The castor of a robotic mower turns on an upright steel spindle, which must also drop 8 mm when someone lifts the tail: a sensor above watches for that. This part guides the spindle. No water may get into the chassis. Heights are from the underside of the chassis floor, upward positive.

- Chassis: a blind round pocket on the spindle's axis, 15.7 mm wide at the floor, narrowing to 14.9 at its closed end, height 36.5. Four bosses for 4.2 mm screws open downward at (±26, ±12).
- Spindle: 8 mm. With the mower on the ground, its retaining clip (14 mm wide) sits at height 29 and the castor's thrust washer at -5. The washer carries the weight; the clip ends the drop.
- Load: up to 85 N upward, 28 mm off the axis.
- Dirt and rain; no lubrication.
- 30,000 a year.

The two stops set the length. The clip may fall 8 mm from height 29, so the sleeve ends at 21. The washer pushes at -5, so it begins there. That makes 26 mm of guide. The off-centre load gives 85 × 28 = 2.4 N m, and 6 × 2380 / (8 × 26²) is 2.6 MPa on the bore, which dry acetal on steel takes easily.

The sleeve is 15 mm across at its top and tapers like the pocket, with about 0.1 mm of air on each side, so the chassis supports all of it that lies above the floor. A flange of 64 x 36 x 3 mm lies against the floor from outside and takes the four screws. The pocket stays closed, so nothing here has to seal.

I mould it in two halves, parted on the flange, and ream the bore to 8.2 mm, because draft over 26 mm would let the spindle lean. The 0.2 mm of play keeps it dropping freely when it is dirty.

CAD program (FreeCAD, mm):

```python
"""Castor housing. The spindle turns and slides in it. It screws into the dome of the chassis from outside, so nothing passes through the floor.
Here z counts from the ground: the underside of the chassis floor is at z = 110, and the spindle's axis at x = 0, y = 310."""

import math
import FreeCAD as App
import Part
from FreeCAD import Vector

DRAFT = 1.0
BOSS_DRAFT = 0.6
TAPPING = {2.2: (4.2, 1.8, 1.7, 2.5, 5.0), 2.9: (5.5, 2.4, 2.3, 3.3, 6.4), 3.5: (6.6, 2.9, 2.8, 4.0, 7.4), 4.2: (8.0, 3.5, 3.3, 4.7, 8.8), 4.8: (9.1, 4.0, 3.8, 5.4, 10.0)}


def slope(angle):
    return math.tan(math.radians(angle))


def both(points):
    """Places on both sides of the centre line."""
    return [(side * x, *rest) for x, *rest in points for side in ((1, -1) if x else (1,))]


def pad(x, y, z, width, length, radius):
    """A rounded rectangular outline at height z."""
    dx, dy = width / 2 - radius, length / 2 - radius
    corners = [(dx, dy, 0), (-dx, dy, 90), (-dx, -dy, 180), (dx, -dy, 270)]
    arcs = [Part.makeCircle(radius, Vector(x + cx, y + cy, z), Vector(0, 0, 1), start, start + 90) for cx, cy, start in corners]
    edges = []
    for arc, following in zip(arcs, arcs[1:] + arcs[:1]):
        edges += [arc, Part.makeLine(arc.valueAt(arc.LastParameter), following.valueAt(following.FirstParameter))]
    return Part.Wire(edges)


def drafted(x, y, width, length, radius, root, tip, draft=DRAFT):
    """A rounded pad with that size at height root, that narrows toward height tip."""
    inset = abs(tip - root) * slope(draft)
    return Part.makeLoft([pad(x, y, root, width, length, radius), pad(x, y, tip, width - 2 * inset, length - 2 * inset, radius - inset)], True, True)


def peg(x, y, diameter, root, tip, draft=BOSS_DRAFT):
    """A round boss or core pin with that diameter at height root, narrowing toward height tip."""
    base, axis, length = Vector(x, y, root), Vector(0, 0, tip - root), abs(tip - root)
    if draft:
        return Part.makeCone(diameter / 2, diameter / 2 - length * slope(draft), length, base, axis)
    return Part.makeCylinder(diameter / 2, length, base, axis)


def boss(x, y, diameter, root, tip, draft=BOSS_DRAFT):
    """A boss with that diameter at its free end."""
    return peg(x, y, diameter + 2 * abs(tip - root) * slope(draft), root, tip, draft)


TAIL_FLOOR_Z = 110
CHASSIS_SCREW = 4.2
SWIVEL_Y = 310
SLEEVE_Z, SLEEVE_D, HOUSING, HOUSING_FLANGE = (105, 131), 15, (64, 36), 3  # the castor's housing
HOUSING_SCREWS = [(x, SWIVEL_Y + y) for x, y in both([(26, -12), (26, 12)])]
CASTOR_PIN = 8
SWIVEL_BORE = CASTOR_PIN + 0.2

foot = TAIL_FLOOR_Z - HOUSING_FLANGE
housing = drafted(0, SWIVEL_Y, *HOUSING, 6, TAIL_FLOOR_Z, foot)
housing = housing.fuse(boss(0, SWIVEL_Y, SLEEVE_D, TAIL_FLOOR_Z - 1, SLEEVE_Z[1]))
housing = housing.fuse(boss(0, SWIVEL_Y, SLEEVE_D, foot + 1, SLEEVE_Z[0]))
housing = housing.cut(peg(0, SWIVEL_Y, SWIVEL_BORE, *SLEEVE_Z, 0))
for x, y in HOUSING_SCREWS:
    housing = housing.cut(peg(x, y, TAPPING[CHASSIS_SCREW][3], TAIL_FLOOR_Z, foot))

result = housing.removeSplitter()
Part.show(result)
```
